A drone's landing leg is a tube that hangs from a mount under the hub. This part joins the two, and either must come off in the field without glue. The datum is the mount's lower mouth, measured along the leg.

- The mount has a 20 mm H8 bore, with room for 20 mm of depth. An M3 bolt crosses it 6.5 mm above the mouth, parallel to the skid.
- The leg tube is 22 mm outside with a thin wall. Its top end lies 5 mm below the mouth. An M3 bolt crosses it 46 mm below that end, square to the skid.
- The leg leans 19 degrees sideways. A hard landing puts 169 N upward on the skid, 414 mm down the leg, so the joint sees 23 N m.
- The tube must not work loose or rattle.
- 300 a year.

Both neighbours are round and on one axis, so I turn the joint from 6061-T6 bar: a spigot above and a socket below.

The spigot is 19.96 mm wide and 18 mm long, a close slide in the mount. Its 16 mm bore keeps it light. At its root the landing moment gives 23 N m on 458 mm³, about 50 MPa. The mount's bolt crosses it on the neutral axis of that bending.

Below, a body 27 mm wide and 68 mm long is bored 22.1 mm for the tube. The tube enters 63 mm, nearly three diameters, and stops on a shoulder.

A plain bore would rattle. A slit 1 mm wide runs 30 mm up from the mouth, and the cross bolt, 17 mm above the mouth, draws it shut on the tube. Flat seats 25 mm apart let bolt head and nut sit square on the round body.

The model, in build123d:

```python
"""Leg sleeve, with z up the leg's axis and x along the skid. The mount's lower mouth is at z = -25; MOUNT_BOLT, LEG_TUBE_TOP and SLEEVE_BOLT are depths below z = 0."""

from build123d import *

M3_CLOSE = 3.2
CLAMP_GAP, SLIT = 0.1, 1  # on the diameter of a clamped tube, and the slit that its bolts draw shut
LEG_D = 22
MOUNT_L = 25
MOUNT_BOLT = 18.5
FITTING_D = 27
SPOT_D, SPOT_GRIP = 7, 25  # flat seats for the leg bolts and their nuts
SLEEVE_L = 68
SLEEVE_SPIGOT_D, SLEEVE_SPIGOT_L, SLEEVE_BORE, SLEEVE_BOLT, SLIP = 20, 18, 16, 76, 0.04
LEG_TUBE_TOP, SLEEVE_SLIT_L = 30, 30
UP = (Align.CENTER, Align.CENTER, Align.MIN)
FLIP = Rot(180, 0, 0)
ALONG_X = Rot(0, 90, 0)
ALONG_Y = Rot(-90, 0, 0)


def half_section(points):
    """The face that a round piece is revolved from: (radius, z) all round."""
    with BuildSketch(Plane.XZ) as section:
        with BuildLine():
            Polyline(*points, close=True)
        make_face()
    return section.sketch


def leg_bolt_hole(spot=SPOT_D, grip=SPOT_GRIP):
    """The room of a cross hole along z, spot-faced at both ends."""
    with BuildPart() as hole:
        Cylinder(M3_CLOSE / 2, FITTING_D)
        with Locations(Pos(0, 0, grip / 2), FLIP * Pos(0, 0, grip / 2)):
            Cylinder(spot / 2, FITTING_D - grip, align=UP)
    return hole.part


spigot, bore, r = (SLEEVE_SPIGOT_D - SLIP) / 2, (LEG_D + CLAMP_GAP) / 2, FITTING_D / 2
top, end = SLEEVE_SPIGOT_L - MOUNT_L, -MOUNT_L - SLEEVE_L
with BuildPart() as sleeve:
    revolve(half_section([
        (SLEEVE_BORE / 2, top), (SLEEVE_BORE / 2, -LEG_TUBE_TOP), (bore, -LEG_TUBE_TOP), (bore, end + 0.5), (bore + 0.5, end), (r - 1, end), (r, end + 3),
        (r, -MOUNT_L), (spigot, -MOUNT_L), (spigot, top - 0.6), (spigot - 0.6, top)]))
    with Locations(Pos(0, 0, -MOUNT_BOLT) * ALONG_X, Pos(0, 0, -SLEEVE_BOLT) * ALONG_Y):
        add(leg_bolt_hole(), mode=Mode.SUBTRACT)
    with Locations((0, 0, end)):
        Box(2 * FITTING_D, SLIT, SLEEVE_SLIT_L, align=UP, mode=Mode.SUBTRACT)

result = sleeve.part
```
